Between the second gear and the output wheel of a small servo sits a double gear that turns freely on a fixed, hardened 1.5 mm pin. Take z = 0 at its inner end.

It is driven at 3.6 : 1 by a pinion with 10 teeth, module 0.42, shift +0.2 and tip 5.2 mm, 9.6 mm away, spanning z = 4.55 to 7.45. On the opposite side it drives a wheel with 29 teeth, module 0.56, shift +0.04 and tip 17.3 mm, 11.15 mm away, spanning z = 0 to 4.55; that ratio is 2.9. Both mates are glass-filled nylon.

The next gear's end lies at z = -0.05, and a fixed boss 3.8 mm across at z = 7.55. Worst torque is 0.25 N m, when the servo is jammed. Greased, indoors, 50,000 a year.

Both mates are nylon, so this gear is glass-filled PBT: unlike plastics run better together, and unfilled ones would yield at this load. It is injection moulded in one piece, with the teeth and the bore's core pin in the same mould half to keep them concentric.

The ratios give a 36-tooth wheel and a 10-tooth pinion. The wheel is 2.5 mm wide. The pinion is 4.95 mm long, so it covers the output wheel and leaves 0.4 mm before the gear widens. It pushes with 0.25 / 0.0028 = 89 N, mesh loss included. A shift of +0.4 thickens its teeth, and the roots are fully rounded.

The bore is 1.55 mm, 0.05 of running clearance, over the whole 7.45 mm, so the gear tilts little. Three gate wells, 0.35 mm deep, lie at a radius of 3.2 mm, outside the boss that the gear may rub on.

CAD program (CadQuery, mm):

```python
"""Third gear."""

import math
import cadquery as cq

STAGE_3 = (0.42, 10, 36, 0.2, -0.34, 5.2, 15.5, 14.36, 0.1)
STAGE_4 = (0.56, 10, 29, 0.4, 0.04, 7.1, 17.3, 15.56, 0.1)
PRESSURE_ANGLE, THINNING = 20, 0.03  # a pinion's teeth are so many modules thin; its wheel gives the rest of the backlash
END_PLAY = 0.1
FACE_GAP = 0.4  # between wheels that overlap; 0.2 is left when both use up their end play
GEAR_1_AT, GEAR_1_FACE = -0.55, 0.8
GEAR_2_AT, GEAR_2_FACE = GEAR_1_AT + GEAR_1_FACE + FACE_GAP + END_PLAY, 1.1
GEAR_3_AT, GEAR_3_FACE, GEAR_TOP = GEAR_2_AT + GEAR_2_FACE + FACE_GAP, 2.5, 9.7
GEAR_3_L = GEAR_TOP - GEAR_3_AT
CENTRE_PIN = (1.5, 16, -4.8)
BORE_LEAD = 0.3
BORE_PLAY = 0.05
GATE_R = 3.2
GATES, GATE_WELL_D, GATE_WELL_DEPTH = 3, 1.4, 0.35


def polar(radius, degrees):
    return radius * math.cos(math.radians(degrees)), radius * math.sin(math.radians(degrees))


def level(z):
    return cq.Workplane("XY", origin=(0, 0, z))


def involute_teeth(module, teeth, shift, thinning, tip, foot, first, z):
    """A spur gear's outline, with a tooth at the angle first: involute from the diameter foot to the tip, and fully rounded roots."""
    alpha = math.radians(PRESSURE_ANGLE)
    base = module * teeth / 2 * math.cos(alpha)
    on_base = (math.pi / 2 + 2 * shift * math.tan(alpha) - thinning) / teeth + math.tan(alpha) - alpha
    start, end = (math.sqrt(max(d / 2 / base, 1) ** 2 - 1) for d in (foot, tip))
    rolls = [start + (end - start) * share for share in (0, 0.4, 0.6, 0.8, 1)]
    flank = [(base * math.hypot(1, roll), math.degrees(on_base - roll + math.atan(roll))) for roll in rolls]
    pitch, slope = 360 / teeth, math.atan(start)
    gap = math.radians(pitch / 2 - flank[0][1])
    root = flank[0][0] * (math.cos(slope) - math.sin(gap)) / math.cos(slope + gap)
    outline = level(z).moveTo(*polar(flank[0][0], first - flank[0][1]))
    for k in range(teeth):
        at = first + k * pitch
        rise = [polar(r, at - a) for r, a in flank]
        fall = [polar(r, at + a) for r, a in reversed(flank)]
        outline = (
            outline.spline(rise[1:], includeCurrent=True)
            .lineTo(*fall[0])
            .spline(fall[1:], includeCurrent=True)
            .threePointArc(polar(root, at + pitch / 2), polar(flank[0][0], at + pitch - flank[0][1]))
        )
    return outline.close()


def pinion_teeth(stage, z):
    module, teeth, _, shift, _, tip, _, _, _ = stage
    return involute_teeth(module, teeth, shift, THINNING, tip, 0, 90, z)


def wheel_teeth(stage, z):
    module, _, teeth, _, shift, _, tip, foot, backlash = stage
    return involute_teeth(module, teeth, shift, backlash - THINNING, tip, foot, 180 / teeth - 90, z)


def gear_bore(pin, z0, z1):
    """The running bore, with a lead-in at z0, where the pin enters."""
    r = (pin[0] + BORE_PLAY) / 2
    return (
        cq.Workplane("XZ")
        .polyline([(0, z0), (r + BORE_LEAD / 2, z0), (r, z0 + BORE_LEAD), (r, z1), (0, z1)])
        .close()
        .revolve(360, (0, 0, 0), (0, 1, 0))
    )


def gate_wells(radius, z):
    return level(z).polarArray(radius, 0, 360, GATES).circle(GATE_WELL_D / 2)


result = (
    pinion_teeth(STAGE_4, 0)
    .extrude(GEAR_3_L - GEAR_3_FACE)
    .union(wheel_teeth(STAGE_3, GEAR_3_L - GEAR_3_FACE).extrude(GEAR_3_FACE))
    .cut(gear_bore(CENTRE_PIN, 0, GEAR_3_L))
    .cut(gate_wells(GATE_R, GEAR_3_L).extrude(-GATE_WELL_DEPTH, taper=30))
)
```
